The door of a simulator cabin hangs on the rear corner of the frame, on a platform that accelerates upward at 0.8 g. Needed: the corner post, 12 a year.

Datum: top of the sill, z up; distances forward from the rear wall's plane and inward from the side wall's plane.
- Sill below at z = 0, top rail at z = 1,300, both 60 mm wide.
- Three hinges on the side face, at z = 200, 650 and 1,100. Each has two M5 screws, 18 mm above and below, 40 mm forward.
- Rear wall sheet: M5 screws at z = 50, 450, 850 and 1,250, 30 mm inward.
- The door's edge begins 64 mm forward.
- Door: 22 kg, its middle 370 mm from the hinges.
- Only the outer faces can be reached once the frame is welded.

The door's weight is the load to check: 22 x 9.81 x 1.8 x 0.37 = 144 Nm. A 60 x 60 x 3 mm tube keeps a section modulus of about 10,600 mm³ at its nut holes, so even the whole moment at one place gives only 14 MPa. The tube matches sill and rail, and leaves a 4 mm gap to the door.

I saw it from S235 to 1,300 mm, square at both ends, and weld it between sill and rail.

Nuts cannot be held inside a closed tube, and 3 mm of wall is thin for M5 threads under a door that is used all day. All ten places get blind rivet nuts, in 7 mm holes countersunk to 9 mm so that hinges and sheet lie flat. Six are on the side face and four on the rear. Their heights differ by at least 132 mm between the two faces, so the nuts never meet inside. The holes are drilled after welding, before powder coating.

The part in build123d (millimetres):

```python
"""Hinge post. The origin is the tube's middle, 650 above the top of the sill and 30 inside both walls' planes; x points to the rear, y out through the side face, z up."""

from build123d import *

CLEAR = {3: 3.4, 4: 4.5, 5: 5.5, 6: 6.6, 8: 9, 10: 11, 12: 13.5, 16: 18}
RIVET_NUT_D = 7
RIVET_NUT_HEAD = 9
TAPPER_PILOT = 3.8
FRAME_TOP = 1125
CORNER_T = 15
TIP_BOLTS = [(950, -70), (950, 70)]
DECK_Z = FRAME_TOP + CORNER_T
NOSE_T = 2
NOSE_TOP = 1285
NOSE_STAY_YS = (-460, 460)
CAB_X0, CAB_X1, CAB_HALF, CAB_TOP = -690, 980, 560, 2600
CAB_X, CAB_L = (CAB_X0 + CAB_X1) / 2, CAB_X1 - CAB_X0
POST, SILL_H, POST_WALL, PLUG_T, PANEL_T = 60, 100, 3, 3, 1.5
POST_Y, POST_Z, POST_L = CAB_HALF - POST / 2, DECK_Z + SILL_H, CAB_TOP - POST - DECK_Z - SILL_H
CROSS_L, WALL_Z = 2 * (CAB_HALF - POST), POST_Z + POST_L / 2
SILL_BOLTS, SILL_SCREWS, SOCKET_WAY = (-410, -340), (250, 470, 690, 900), 20  # x
ROOF_SCREWS, POST_SCREWS, CROSS_SCREWS = (-780, -260, 260, 780), (-600, -200, 200, 600), (-250, 0, 250)  # from each rail's middle
MID_Z, MID_H, MID_T, CENTRE_W, CENTRE_T, CENTRE_TOP, BAR_WALL = 1995, 30, 20, 40, 25, 2555, 2
CENTRE_SCREW_ZS = (1230, 1880)
CLIP_ZS = (1450, 1720, 1990)
LEAD_CLIP_ZS = (1450, 1900, 2350)
JAMB_CLIP_ZS = (1450, 1640)
BOND_ZS = (1560, 1900)
EDGE_SCREW_XS = (-720, -440, -110, 110, 440, 720)
EDGE_SCREW_DROP = 46
END_VESA = (400, 200)
END_RAIL_Z = 2000
STAY_SCREWS = (25, 55, 115)
STAY_YS = (-280, 0, 280)
LEDGE_Z = END_RAIL_Z + 40
HEAD_Z, HEAD_SCREWS = CAB_TOP - POST / 2, (-470, -END_VESA[0] / 2, END_VESA[0] / 2, 470)
EAR = 20
DOOR_GAP = 4
HINGE_ZS = (-450, 0, 450)
LOCK_Z = 1900
PULL_SPAN = 120
DOOR_X1 = CAB_X1 - POST - DOOR_GAP
HINGE_X = DOOR_X1 + DOOR_GAP / 2
HINGE_HOLES = [(22, -18), (22, 18)]
LINER_T = 1
DOUBLER_H = 20
DOOR_T, ARMATURE_T, LOCK_W = PANEL_T + DOUBLER_H + LINER_T, 10, 30
JUNCTION_Z, JUNCTION_SIZE = 1320, (50, 50, 35)  # the stop circuit's terminal box on the jamb


def tube_section(plane, w, h, wall, r):
    with BuildSketch(plane) as section:
        RectangleRounded(w, h, r)
        RectangleRounded(w - 2 * wall, h - 2 * wall, r - wall, mode=Mode.SUBTRACT)
    return section.sketch


def ears(size, at=(0, 0)):
    return [(at[0] + side * (size[0] + EAR) / 2, at[1]) for side in (-1, 1)]


def facing(point, normal):
    """A place whose z looks along normal; its y is upright where it can be."""
    across = Vector(0, 0, 1).cross(Vector(normal))
    return Plane(point, across if across.length else (1, 0, 0), normal).location


NOSE_Z = NOSE_TOP - NOSE_T
EAST, WEST, NORTH, SOUTH, SKY, GROUND = (1, 0, 0), (-1, 0, 0), (0, 1, 0), (0, -1, 0), (0, 0, 1), (0, 0, -1)
FRONT_X, REAR_X, SILL_Z, LOCK_Y = CAB_X0 + POST / 2, CAB_X1 - POST / 2, DECK_Z + SILL_H / 2, CAB_HALF - DOOR_T - ARMATURE_T - LOCK_W / 2
FOOT_BOLTS = [(x, y) for x in SILL_BOLTS for y in (-POST_Y, POST_Y)] + TIP_BOLTS
UNDER_SCREWS = [facing((x, y, DECK_Z), GROUND) for x in SILL_SCREWS for y in (-POST_Y, POST_Y)]
TOP_SCREWS = [facing((CAB_X + x, y, CAB_TOP), SKY) for x in ROOF_SCREWS for y in (-POST_Y, POST_Y)]
REAR_SCREWS = [facing((CAB_X1, y, WALL_Z + z), EAST) for z in POST_SCREWS for y in (-POST_Y, POST_Y)]
SIDE_SCREWS = [facing((x, CAB_HALF, WALL_Z + z), NORTH) for z in POST_SCREWS for x in (FRONT_X, CAB_X)]
KICK_SCREWS = [facing((CAB_X0, y, SILL_Z), WEST) for y in CROSS_SCREWS]
BROW_SCREWS = [facing((CAB_X0, y, HEAD_Z), WEST) for y in HEAD_SCREWS]
LEDGE_STAY_SCREWS = [facing((CAB_X0, y, LEDGE_Z - z), WEST) for y in STAY_YS for z in STAY_SCREWS[:2]]
NOSE_STAY_SCREWS = [facing((CAB_X0, y, NOSE_Z - z), WEST) for y in NOSE_STAY_YS for z in STAY_SCREWS[1:]]
POST_HINGE_SCREWS, DOOR_HINGE_SCREWS = ([facing((HINGE_X + side * x, CAB_HALF, WALL_Z + z + dz), NORTH) for z in HINGE_ZS for x, dz in HINGE_HOLES] for side in (1, -1))
LOCK_SCREWS = [facing((CAB_X + POST / 2, LOCK_Y, LOCK_Z + z), EAST) for z in (-PULL_SPAN / 2, PULL_SPAN / 2)]
CLIP_SCREWS = [facing((FRONT_X, -CAB_HALF, z), SOUTH) for z in CLIP_ZS]
LEAD_CLIP_SCREWS = [facing((CAB_X0 + POST, POST_Y, z), EAST) for z in LEAD_CLIP_ZS] + [facing((CAB_X, CAB_HALF - POST, z), SOUTH) for z in JAMB_CLIP_ZS]
BOND_SCREWS = [facing((CAB_X0, -POST_Y, z), WEST) for z in BOND_ZS]
JUNCTION_PLACE = facing((CAB_X, CAB_HALF - POST, JUNCTION_Z), SOUTH) * Rot(0, 0, 90)
JUNCTION_SCREWS = [JUNCTION_PLACE * Pos(*p) for p in ears(JUNCTION_SIZE)]
CENTRE_SCREWS = [facing((CAB_X, -CAB_HALF - CENTRE_T, z), SOUTH) for z in CENTRE_SCREW_ZS]
EDGES = [Pos(CAB_X, POST - CAB_HALF, POST_Z), Pos(CAB_X, POST - CAB_HALF, POST_Z + POST_L) * Rot(0, 180, 0)]  # the inner edges of sill and top rail: y inward, z toward the displays
EDGE_HOLES = [facing((x, 0, -EDGE_SCREW_DROP), NORTH) for x in EDGE_SCREW_XS]
EDGE_SCREWS = [edge * hole for edge in EDGES for hole in EDGE_HOLES]
RIVET_NUTS = UNDER_SCREWS + TOP_SCREWS + REAR_SCREWS + SIDE_SCREWS + KICK_SCREWS + BROW_SCREWS + LEDGE_STAY_SCREWS + NOSE_STAY_SCREWS
RIVET_NUTS += POST_HINGE_SCREWS + LOCK_SCREWS + CLIP_SCREWS + LEAD_CLIP_SCREWS + BOND_SCREWS + JUNCTION_SCREWS + EDGE_SCREWS
FRAME_HOLES = [(place, RIVET_NUT_D) for place in RIVET_NUTS] + [(place, TAPPER_PILOT) for place in CENTRE_SCREWS]
FRAME_HOLES += [(facing((*p, DECK_Z), GROUND), CLEAR[10]) for p in FOOT_BOLTS] + [(facing((*p, POST_Z), SKY), SOCKET_WAY) for p in FOOT_BOLTS]
BARS = {  # middle, size in x, y and z, wall
    "Sill": ((CAB_X, -POST_Y, SILL_Z), (CAB_L - 2 * PLUG_T, POST, SILL_H), POST_WALL),
    "Far sill": ((CAB_X, POST_Y, SILL_Z), (CAB_L - 2 * PLUG_T, POST, SILL_H), POST_WALL),
    "Front sill": ((FRONT_X, 0, SILL_Z), (POST, CROSS_L, SILL_H), POST_WALL),
    "Rear sill": ((REAR_X, 0, SILL_Z), (POST, CROSS_L, SILL_H), POST_WALL),
    "Top rail": ((CAB_X, -POST_Y, HEAD_Z), (CAB_L - 2 * PLUG_T, POST, POST), POST_WALL),
    "Far top rail": ((CAB_X, POST_Y, HEAD_Z), (CAB_L - 2 * PLUG_T, POST, POST), POST_WALL),
    "Front head rail": ((FRONT_X, 0, HEAD_Z), (POST, CROSS_L, POST), POST_WALL),
    "Rear head rail": ((REAR_X, 0, HEAD_Z), (POST, CROSS_L, POST), POST_WALL),
    "End rail": ((FRONT_X, 0, END_RAIL_Z), (POST, CROSS_L, POST), POST_WALL),
    "Near front post": ((FRONT_X, -POST_Y, WALL_Z), (POST, POST, POST_L), POST_WALL),
    "Far front post": ((FRONT_X, POST_Y, WALL_Z), (POST, POST, POST_L), POST_WALL),
    "Near rear post": ((REAR_X, -POST_Y, WALL_Z), (POST, POST, POST_L), POST_WALL),
    "Hinge post": ((REAR_X, POST_Y, WALL_Z), (POST, POST, POST_L), POST_WALL),
    "Jamb": ((CAB_X, POST_Y, WALL_Z), (POST, POST, POST_L), POST_WALL),
    "Mid rail": ((CAB_X, MID_T / 2 - CAB_HALF, MID_Z), (CAB_L - 2 * POST, MID_T, MID_H), BAR_WALL),
    "Centre post": ((CAB_X, -CAB_HALF - CENTRE_T / 2, (DECK_Z + CENTRE_TOP) / 2), (CENTRE_W, CENTRE_T, CENTRE_TOP - DECK_Z), BAR_WALL),
}


def on_bar(place, middle, size):
    return all(abs(v) < s / 2 + 0.1 for v, s in zip(place.position - Vector(middle), size))


def bar_holes(name):
    middle, size, _ = BARS[name]
    return [(Pos(-Vector(middle)) * place, d) for place, d in FRAME_HOLES if on_bar(place, middle, size)]


name = "Hinge post"

_, size, wall = BARS[name]
k = size.index(max(size))
with BuildPart() as tube:
    extrude(tube_section((Plane.YZ, Plane.ZX, Plane.XY)[k], size[k - 2], size[k - 1], wall, 2 * wall), size[k] / 2, both=True)
    for place, d in bar_holes(name):
        with Locations(place):
            if d == RIVET_NUT_D:
                CounterSinkHole(d / 2, RIVET_NUT_HEAD / 2, wall, 90)
            else:
                Hole(d / 2, wall)

result = tube.part
```
